- The one leg that holds the steered drive wheel of a 500 kg load carrier. The wheel's spindle is on one face and its motor on the other. Datum: the wheel's axle and mid-plane.
- Yoke top: underside 135 mm above the axle, 150 mm wide. A 26 mm cable slot crosses it over the leg's middle. Two gussets of 9.53 mm, 55 mm to each side of the middle, tie it to the leg's motor face and reach down to 73 mm above the axle.
- Spindle: flange 150 mm across and 12 mm thick, against the leg's inner face 66 mm from the mid-plane. It has six M8 threads on a 126 mm circle and a 94.96 mm pilot, 10 mm long.
- Motor: square flange of 130 mm, four M8 screws on a 145 mm circle at 45°, and a 94.96 mm pilot, 3 mm long. Its shaft runs through to the spindle.
- Load: about 5 kN upward at the wheel, and 180 Nm from the brake.
- The floor is 125 mm below the axle.
- 120 a year.

A single leg lets the wheel's hub be reached from the free side, but it bends: 5 kN acts 75.5 mm from the plate's middle, which is 378 Nm. Above the spindle's flange the section is 150 × 19.05 mm, so the stress is 42 MPa. At the yoke's top the cable slot leaves 124 mm of the leg's edge to weld, which would make 50 MPa in the plate without the gussets. Lower down, the bolted 12 mm flange backs the plate round its bore.

I laser-cut the outline from 19.05 mm S235, which welds to the yoke's top, and machine the rest. One bore of 95.02 mm takes both pilots, so spindle and motor are in line by themselves; together they fill 13 mm of the 19.

The six spindle screws go in from the motor's side. Their heads sink into 8.5 mm counterbores, because the motor's flange lies over them. The motor's four screws have threads in the plate itself. The leg ends 78 mm below the axle, 3 mm past the flange, with corners of 30 mm, and keeps 47 mm from the floor.

CAD program (CadQuery, mm):

```python
"""Yoke leg. Its origin is on the wheel's axle, in the leg's inner face, 66 mm from the wheel's mid-plane; y points up, and z toward the motor."""

import cadquery as cq

PLATE_19 = 19.05
CLEAR = {3: 3.4, 4: 4.5, 5: 5.5, 6: 6.6, 8: 9, 10: 11, 12: 13.5}  # ISO 273
COUNTERBORE = {5: (10, 5.5), 6: (11, 6.5), 8: (15, 8.5), 10: (18, 10.5)}  # for ISO 4762 heads
DRIVE_WHEEL = (250, 80)
LEG_BORE = 95
SPINDLE_CIRCLE = 126
MOTOR_CIRCLE = 145
YOKE_Z = 260
YOKE_HALF = 75

bottom = -YOKE_HALF - 3
top = YOKE_Z - DRIVE_WHEEL[0] / 2

leg = (
    cq.Workplane("XY")
    .box(2 * YOKE_HALF, top - bottom, PLATE_19, centered=(True, False, False))
    .translate((0, bottom, 0))
    .edges("|Z")
    .edges("<Y")
    .fillet(30)
    .faces(">Z")
    .workplane(origin=(0, 0, PLATE_19))
    .hole(LEG_BORE + 0.02)
    .polarArray(SPINDLE_CIRCLE / 2, 0, 360, 6)
    .cboreHole(CLEAR[8], *COUNTERBORE[8])
    .polarArray(MOTOR_CIRCLE / 2, 45, 360, 4)
    .hole(8)
)

result = leg
```
